The barrel of a robot laser head, 105 mm in diameter, has to be gripped from outside and joined to a breakaway plate behind it. From the barrel's axis and the grip's underside: the plate's face lies at y = 66, with M5 screws at x = ±39, z = 10 and 48. Side guards stand at x = ±54, from y = 34 backward; the grip must stay at least 5 clear of them, since it tips with the head in a collision. A set screw in the barrel at −42° from the x axis, z = 38, must stay within reach of a key. The head weighs about 7 kg, and the breakaway plate lets go at 9 to 25 N·m, depending on the direction. The barrel must be free to turn and slide until it is fixed. 400 heads a year need one each.

A split band grips all round without marking or drilling the barrel, and lets it be set in height and angle first. I mill it from 6061-T6, 57 mm tall, and nickel-plate it.

A bore of 105 mm, the barrel's own size, would leave no play to turn and slide the barrel, and the nickel would take a little more. So the bore is 105.1 mm, measured after plating; the screws take up the play by drawing the slit in 0.3 mm.

The ring wall is 2.45 mm, thin enough to close easily. At the back it grows into a block 94 wide with a flat face for the plate, which leaves 7 mm to each guard.

A 7 mm slit in the middle of that block is closed by two M6 × 30 screws, at z = 21 and 36. With 5 kN each, the wall beside the key hole carries 10,000/(2.45·49) = 83 MPa. At a friction of 0.15 the band then holds about 7 kN along the barrel, far more than a 7 kg head or a 25 N·m collision asks.

The screw heads sit 33.5 mm deep, so short screws do the work and nothing sticks out toward the guard. An 8 mm hole in the ring leads to the set screw.

CAD program (OpenSCAD, mm):

```openscad
// Clamp band.

$fn = 96;
eps = 0.01;

POINT = 0.6;  // height of a 118 degree drill point over its radius

BARREL_D = 105;
CLAMP_PLAY = 0.1;  // of the barrel in the open band, after plating
BAND_Z = 380;
BAND_HEIGHT = 57;
CLAMP_D = 110;
CLAMP_BACK = 66;
CLAMP_HALF = 47;
CLAMP_SLIT = 7;
ACCESS = [-42, 418];  // angle, height
COUPLING_Z = 371;
COUPLING_PLATE = 9;

// M6 clamp bolts
CLAMP_BOLT_D = 6;
CLAMP_BOLT_PITCH = 1;           // ISO 261, coarse
CLAMP_BOLT_CLEAR = 6.6;         // ISO 273, medium
CLAMP_BOLT_COUNTERBORE = 11;
CLAMP_BOLT_SINK = CLAMP_HALF - 13.5;
CLAMP_BOLT_POINTS = [[59, 21], [59, 36]];  // y, z

// M5 coupling bolts
COUPLING_BOLT_D = 5;
COUPLING_BOLT_PITCH = 0.8;      // ISO 261, coarse
COUPLING_BOLT_LENGTH = 12;
COUPLING_BOLT_GRIP = COUPLING_PLATE - 5.3;
COUPLING_BOLT_X = 39;
COUPLING_BOLT_Z = [19, 57];     // above COUPLING_Z


// Holes go down from z = 0.
module flat(d, depth) {
    translate([0, 0, -depth])
        cylinder(d = d, h = depth + eps);
}

module drill(d, depth) {
    rotate_extrude()
        polygon([
            [0, eps],
            [d / 2, eps],
            [d / 2, -depth],
            [0, -depth - POINT * d / 2]
        ]);
}

// A tapped hole with its pilot hole.
module tap(d, pitch, depth) {
    flat(d, depth);
    drill(d - pitch, depth + 2 * pitch);
}

module outline() {
    offset(r = -12, $fn = 360)
        offset(delta = 12)
            union() {
                circle(d = CLAMP_D, $fn = 360);
                translate([-CLAMP_HALF, 0])
                    square([2 * CLAMP_HALF, CLAMP_BACK]);
            }
}

module band() {
    difference() {
        linear_extrude(height = BAND_HEIGHT)
            outline();

        // barrel
        translate([0, 0, -eps])
            cylinder(d = BARREL_D + CLAMP_PLAY, h = BAND_HEIGHT + 2 * eps, $fn = 360);

        // slit
        translate([-CLAMP_SLIT / 2, CLAMP_BACK - 15, -5])
            cube([CLAMP_SLIT, 15 + eps, BAND_HEIGHT + 10]);

        // access hole
        rotate([0, 0, ACCESS[0]])
            translate([CLAMP_D / 2, 0, ACCESS[1] - BAND_Z])
                rotate([0, 90, 0])
                    drill(8, 2.9);

        for (p = CLAMP_BOLT_POINTS) {
            // clearance holes, with their counterbores
            translate([CLAMP_HALF, p[0], p[1]])
                rotate([0, 90, 0]) {
                    flat(CLAMP_BOLT_COUNTERBORE, CLAMP_BOLT_SINK);
                    drill(CLAMP_BOLT_CLEAR, CLAMP_HALF - CLAMP_SLIT / 2 + 0.3);
                }

            // threads, relieved from the far side
            translate([-CLAMP_HALF, p[0], p[1]])
                rotate([0, -90, 0]) {
                    drill(7, CLAMP_HALF - 19);
                    tap(CLAMP_BOLT_D, CLAMP_BOLT_PITCH, CLAMP_HALF - 1.5);
                }
        }

        // coupling threads
        for (s = [-1, 1], z = COUPLING_BOLT_Z)
            translate([s * COUPLING_BOLT_X, CLAMP_BACK, z + COUPLING_Z - BAND_Z])
                rotate([-90, 0, 0])
                    tap(COUPLING_BOLT_D, COUPLING_BOLT_PITCH,
                        COUPLING_BOLT_LENGTH - COUPLING_BOLT_GRIP + 1.5 * COUPLING_BOLT_PITCH);
    }
}

band();
```
